Close the open end of an air cylinder, so that it can be opened again for new seals. Sizes in mm, measured inward from the inner face of the retaining ring.
- Ring: VH-106 spiral type, inner diameter 23.6, already chosen. The part rests on it.
- Seat: a smooth hard-anodised bore of 27.0, ending in a shoulder at 2.8. A seal can use it only from 0.68, where the lead-in from the ring's groove ends, to 2.36, where an air passage breaks through the wall. The ring only springs into its groove if the part leaves some room below that shoulder; allow 0.16 for tolerances and coats.
- Seal: O-ring 25 x 1, between the part and the seat.
- Loads: 6.9 bar over the seat, 395 N outward. At the other end of the cycle the piston's boss, 13 in diameter, presses on the middle with 328 N. The two never act together.

Dry filtered air, -20 to 70 °C, 1,000 a year.

A flat disc is enough, turned from 6061-T6 bar, grooved and parted off. It is 2.6 mm thick, which leaves 0.2 mm under the shoulder: more than the 0.16 mm of scatter, so the ring always finds its groove open.

The piston pressing on the middle is the harder case. Treated as a round plate supported at its rim, the disc sees at most about 45 MPa, well within the alloy.

The outside is 26.9 mm, 0.1 mm under the seat. A groove 25.45 mm in diameter and 1.3 mm wide squeezes the O-ring by about 22%, which suits a seal that does not move. The ring reaches in to 23.6 mm, past the bottom of the groove, so it supports the solid core and not just the thin outer lip. With the groove in the middle both faces are alike, and the disc fits either way up. The groove runs from 0.65 to 1.95 mm. The squeezed O-ring is about 1.2 mm wide but, being round, touches the seat only over its middle 0.5 mm. Wherever it lies in the groove, that is between about 1.0 and 1.6 mm, on the unbroken part of the seat.

The disc has nothing to pull on. To open the cylinder, shut off the air and vent both sides of the piston, since either can drive the disc out. Then take out the ring and let air in between piston and disc, raised slowly from zero with a regulator until the disc moves; 1 bar already pushes with 57 N. Full supply would shoot it out with 395 N, so first clamp a wooden block 5 mm in front of the opening to catch it.

The model, in build123d:

```python
"""Plug. Closes the bore; alike on both faces."""

from build123d import *

SEAT_D = 27
PLUG_D = SEAT_D - 0.1
PLUG_H = 2.6
PLUG_EDGE = 0.15
PLUG_GROOVE_D = 25.45  # for a 25 x 1 O-ring
PLUG_GROOVE_W = 1.3

with BuildPart() as plug:
    with BuildSketch():
        Circle(PLUG_D / 2)
    extrude(amount=PLUG_H)
    chamfer(plug.edges().filter_by(GeomType.CIRCLE), PLUG_EDGE)
    with BuildSketch(Plane.XZ):
        with Locations((PLUG_GROOVE_D / 2, PLUG_H / 2)):
            Rectangle(PLUG_D, PLUG_GROOVE_W, align=(Align.MIN, Align.CENTER))
    revolve(axis=Axis.Z, mode=Mode.SUBTRACT)

result = plug.part
```
